The rear panel of our field robot has a hand opening to the electrics, 150 mm wide and 86 mm high, and it needs a cover. Everything is measured from the opening's middle.

Four M4 screws from outside hold the cover, on a pattern of 168 × 96 mm. A foam ring lies between cover and panel, kept at 2 mm by spacers round the screws. A pull handle is fixed to the cover's outside by two M4 × 8 screws, 120 mm apart and 35 mm above the middle. They must hold without anyone reaching behind, and no water may follow them in.

Switches on the panel begin 68 mm above the middle and a socket 69 mm below. Expect rain, mud and IP54. We need 30 a year.

This is a flat cover, so I keep it a flat plate: 2 mm S235, laser-cut to 184 × 112 mm with 6 mm corners, then powder-coated. It overlaps the opening by 17 mm at the ends and 13 mm above and below, which gives the foam a continuous land outside the opening. The four 4.5 mm holes lie 8 mm from the edges.

The pull's screws need a thread that is closed at the back. I press in blind self-clinching nuts, whose 1.3 mm shank fits within the 2 mm sheet. Their 5.4 mm holes are drilled to size after cutting, because the press fit depends on them. The nut bodies are 7.9 mm across, so at 35 mm above the middle they still pass the opening's upper edge by 4 mm.

The model, in build123d:

```python
"""Hatch."""

from build123d import *

PANEL_T = 2
PANEL_Z = 385
HATCH_AT = (220, 390)
HATCH = (184, 112)
HATCH_PITCH = (168, 96)
PULL_UP = 20
PULL_Z = 412
PULL_PITCH = 120
CLEAR = {3: 3.4, 4: 4.5, 5: 5.5, 6: 6.6, 8: 9, 10: 11, 12: 13.5}  # ISO 273 clearance holes
CLINCH = {4: (5.4, 7.9, 2), 5: (6.4, 8.7, 2), 6: (8.7, 11, 4)}  # shank, body, height


def corners(pitch_x, pitch_y=None):
    return [(x * pitch_x / 2, y * (pitch_y or pitch_x) / 2) for x in (-1, 1) for y in (-1, 1)]


def circles(plane, d, places):
    with BuildSketch(plane) as holes:
        with Locations(*places):
            Circle(d / 2)
    return holes.sketch


def cut_through(sketch, reach):
    extrude(sketch, amount=reach, both=True, mode=Mode.SUBTRACT)


def on_panel(places, middle=(0, PANEL_Z)):
    return [(middle[0] - y, z - middle[1]) for y, z in places]


def pull_screws():
    return [(HATCH_AT[0] + s * PULL_PITCH / 2, PULL_Z + PULL_UP - 7) for s in (-1, 1)]


with BuildPart() as hatch:
    with BuildSketch():
        RectangleRounded(*HATCH, 6)
    extrude(amount=PANEL_T)
    cut_through(circles(Plane.XY, CLEAR[4], corners(*HATCH_PITCH)), PANEL_T)
    cut_through(circles(Plane.XY, CLINCH[4][0], on_panel(pull_screws(), HATCH_AT)), PANEL_T)

result = hatch.part
```
